- Job: the earthed, touchable skin of a 24 kV T-shaped busbar connector. Datum: where the arms' axis crosses the leg's axis.
- Inside it sits a live screen: arms 56 mm across and 96 mm long over both, leg 75 mm across, roof 31.5 mm above the datum. It goes in after this part is moulded.
- Rubber insulation is then injected between the two and cures to both. It needs a way in, a way out for air, and at least 10 mm of thickness.
- Each arm's mouth must touch a round part, 120 to 131 mm from the datum: an earthed 70 mm shoulder on one side, and on the other a 70.8 mm cap that is earthed only through this skin.
- The leg's end enters a collar of 110.2 mm bore, 133 to 177 mm below the datum, and is cemented there with conductive rubber cement: the collar's part holds the earth lead, and the skin's earth path crosses this joint.
- Room: 135 mm across, 65 mm above the datum.
- Carries under 1 mA; indoor air.
- 12,000 a year.

The skin must conduct, bond to injected rubber and give at the mouths, so it is carbon-filled EPDM, injection moulded and parted in the plane of the T.

- **Body:** arms 92 mm and leg 110 mm across, with 2.5 mm walls. That leaves 15.5 mm for insulation in the arms, 15 mm in the leg and 12.5 mm over the roof.
- **Open leg:** 105 mm inside. The live screen's arms are squeezed a little to pass it. A 1 mm chamfer leads the rim into the collar.
- **Mouths:** 69 mm bore, so both shoulder and cap are gripped. The lips strip off an 87 mm core, a stretch of 87/69, or 26%.
- **Filling:** a 13 mm port on the flat top lets the insulation in. Two 3.5 mm grooves through each lip let air out.
- **Height:** the beaded port ends 55.5 mm above the datum.

CAD program (build123d, mm):

```python
"""Outer screen; x runs along the arms, z up the leg. The brief's datum is at z = AXIS_Z, 245 mm above the origin."""

from functools import cache
from build123d import *

CONE_TIP_D, CONE_FOOT_D, CONE_L = 46, 56, 90
SHOULDER_D = 70
SHOULDER_L = 11
GRIP = 1.8  # interference across the cone's seat, in the insulation and the live screen; MOUTH_D sets the lips' grip; all are EPDM of 70 Shore A
AXIS_Z, ARM_D, LEG_D = 245, 92, 110
TIP_X = 30
FOOT_X = TIP_X + CONE_L
ARM_X = FOOT_X + SHOULDER_L
TOP_Z = AXIS_Z + ARM_D / 2 + 0.5
BLEND_R, TOP_R, EDGE_R, CHAMFER = 8, 4, 1, 1
MOUTH_D, LIP_L, MOUTH_R = SHOULDER_D - 1, 7, 2.5
VENT_D = 3.5
PIP_SPAN = 77
PIP_H = 1
PORT_D = 23
PORT_H = 9
BEAD_D = 27
BEAD_H = 4
PORT_BORE = 13
SEAM_W, SEAM_H = 0.8, 0.25  # mould seam
WALL, LEG_Z = 2.5, 68
COLLAR_TOP = 112
FUNNEL_Z = 28
BORE_D = 68
ARMS = [Location((0, 0, AXIS_Z), (0, side * 90, 0)) for side in (1, -1)]
STANDING = (Align.CENTER, Align.CENTER, Align.MIN)


def half_section(*corners):
    """A sketch to revolve about z, through (radius, z) corners; a third number rounds that corner."""
    with BuildSketch(Plane.XZ) as outline:
        Polygon(*[corner[:2] for corner in corners], align=None)
        for r, z, radius in (corner for corner in corners if len(corner) == 3):
            fillet(outline.vertices().sort_by_distance((r, z, 0))[0], radius)
    return outline.sketch


@cache
def tee(inset, reach, end_r):
    """The arms blended into the flat-topped leg, so far under the skin."""
    with BuildPart() as body:
        with Locations((0, 0, LEG_Z)):
            Cylinder(LEG_D / 2 - inset, TOP_Z, align=STANDING)
        with Locations(ARMS[0]):
            Cylinder(ARM_D / 2 - inset, 2 * reach)
        fillet(body.edges().filter_by(GeomType.BSPLINE), BLEND_R + inset)
        split(bisect_by=Plane.XY.offset(TOP_Z - inset), keep=Keep.BOTTOM)
        fillet(body.faces().sort_by(Axis.Z)[-1].edges(), TOP_R - inset / 2)
        fillet(body.faces().filter_by(Axis.X).edges(), end_r)
    return body.part


def vents(short=0):
    """Two grooves through each lip, by which air leaves as the insulation is injected; the pair at z = 0 lies below the leg's end and cuts nothing here."""
    with BuildPart() as grooves:
        with Locations(*ARMS), Locations((0, 0, FOOT_X - MOUTH_R)), GridLocations(0, MOUTH_D, 1, 2):
            Cylinder(VENT_D / 2, SHOULDER_L + MOUTH_R - short, align=STANDING)
        with Locations((0, 0, short)), GridLocations(0, BORE_D - 1, 1, 2):
            Cylinder(VENT_D / 2, FUNNEL_Z + VENT_D, align=STANDING)
    return grooves.part


def arm_mandrels():
    """The room in each arm: the seat and mouth for an EN 50181 type C cone."""
    tip, foot = (CONE_TIP_D - GRIP) / 2, (CONE_FOOT_D - GRIP) / 2
    with BuildPart() as room:
        revolve(half_section((0, 0), (tip, 0), (tip, TIP_X), (foot, FOOT_X, MOUTH_R), (MOUTH_D / 2, FOOT_X, EDGE_R),
                             (MOUTH_D / 2, ARM_X - CHAMFER), (MOUTH_D / 2 + 2 * CHAMFER, ARM_X + CHAMFER), (0, ARM_X + CHAMFER)))
    return [arm * room.part for arm in ARMS]


def seam(profile):
    """The fine ridge along a half section, on both sides, where the mould's halves meet."""
    with BuildPart() as ridge:
        extrude(Pos(SEAM_H, 0, 0) * profile, amount=SEAM_W / 2, both=True)
        mirror(about=Plane.YZ)
    return ridge.part


top, under, ridge = TOP_Z + PORT_H, TOP_Z + PORT_H - BEAD_H, ARM_D / 2 + SEAM_H
port = half_section((0, TOP_Z), (PORT_D / 2, TOP_Z), (PORT_D / 2, under), (BEAD_D / 2, under, BEAD_H / 3),
                    (BEAD_D / 2, top, BEAD_H / 2), (0, top))  # beaded injection port
with BuildPart() as screen:
    add(tee(0, ARM_X, EDGE_R))
    chamfer(screen.faces().sort_by(Axis.Z)[0].edges(), CHAMFER)  # leads into the collar and takes the spare cement
    add(seam(half_section((0, COLLAR_TOP), (LEG_D / 2, COLLAR_TOP), (LEG_D / 2, AXIS_Z - ridge, BLEND_R),
                          (ARM_X, AXIS_Z - ridge, EDGE_R), (ARM_X, AXIS_Z + ridge, EDGE_R), (0, AXIS_Z + ridge))))
    revolve(port)
    add(seam(port))
    with Locations(*ARMS), Locations((0, 0, ARM_X)), GridLocations(0, PIP_SPAN, 1, 2):
        Cylinder(VENT_D / 2, PIP_H, align=STANDING)  # a pip beside each vent
    add(tee(WALL, ARM_X - LIP_L, MOUTH_R), mode=Mode.SUBTRACT)
    add([*arm_mandrels(), vents()], mode=Mode.SUBTRACT)
    with Locations((0, 0, TOP_Z + PORT_H)):
        Hole(PORT_BORE / 2, PORT_H + 2 * WALL)

result = screen.part
```
